Where the forearm of a press tending arm leaves the elbow, a bearing's outer ring must be held in its seat and the oil behind it sealed in. Distances are forward from the elbow's front face.

- Bearing seat: 135 mm bore. A shim on the outer ring ends at −1.5 mm.
- Elbow face: eight M4 threads on 151 mm, and a groove for a 140 × 1.8 mm O-ring.
- Lip seal 120 × 132 × 6 mm, running on the forearm.
- The turning forearm, 148 mm across, begins at 9.3 mm.
- The forearm tilts the bearing with up to 230 N·m.
- Visible from outside; oily air, IP54.
- 1500 a year.

One ring can do both jobs, clamping the bearing and holding the front seal. A 134.96 mm spigot reaches into the seat and presses on the shim. It is 0.1 mm longer than the depth left, so it meets the shim before the flange meets the elbow. The screws pull 8 mm outside the spigot and bend the flange: at about 0.5 kN each, its rim touches the elbow, and of any further force some four tenths go to the bearing. Tightened to 3 kN, each screw clamps the bearing with about 1.5 kN. The O-ring closes the gap that is left.

The 163 mm flange is 7.9 mm thick. The seal sits in a 132 mm recess, 6 mm deep, with a 126 mm bore behind it as its stop. The front ends at 8 mm and leaves 1.3 mm to the forearm. Ordinary screw heads would stand into the forearm's path, so the eight M4 screws are countersunk. The 230 N·m puts about 0.8 kN on the worst of them, less than the 1.5 kN with which it clamps the bearing.

It is turned from 6061-T6 tube, since a solid disc would mostly become chips, then drilled in a jig and anodised against the oily air.

The model, in CadQuery:

```python
"""J4 clamp ring. J4 is the axis on which the forearm turns; z runs forward along it, and the elbow's front face lies at z = 245 (FRONT_X)."""

import cadquery as cq

CLEARANCE = {3: 3.4, 4: 4.5, 5: 5.5, 6: 6.6, 8: 9, 10: 11, 16: 18}
LEAD_IN = 0.5
SLIP = 0.04
CLAMP_GAP, SHIM_T = 0.1, 0.5  # the air under a ring that clamps a bearing; the middle size of a ground shim, of 0.3 to 0.7 in steps of 0.01
FRONT_X = 245
J4_BEARING_X = (231, 243)
ROOT_X = (255, 268)

start = J4_BEARING_X[1] + SHIM_T
shoulder = FRONT_X + CLAMP_GAP
step = 247
end = ROOT_X[0] - 2

spigot_r = (135 - SLIP) / 2
outer_r = 163 / 2
bore_r = 126 / 2
recess_r = 132 / 2
spigot_lead_in = 0.4  # the spigot is short

# The corners (radius, z), with a lead-in on every outside edge
half_section = [
    (bore_r + LEAD_IN, start),
    (spigot_r - spigot_lead_in, start),
    (spigot_r, start + spigot_lead_in),
    (spigot_r, shoulder),
    (outer_r - LEAD_IN, shoulder),
    (outer_r, shoulder + LEAD_IN),
    (outer_r, end - LEAD_IN),
    (outer_r - LEAD_IN, end),
    (recess_r + LEAD_IN, end),
    (recess_r, end - LEAD_IN),
    (recess_r, step),
    (bore_r + LEAD_IN, step),
    (bore_r, step - LEAD_IN),
    (bore_r, start + LEAD_IN),
]

result = (
    cq.Workplane("XZ")
    .polyline(half_section)
    .close()
    .revolve(360, (0, 0, 0), (0, 1, 0))
    .faces(">Z")
    .workplane(origin=(0, 0, end))
    .polarArray(151 / 2, 22.5, 360, 8)
    .cskHole(CLEARANCE[4], 9.2, 90)
)
```
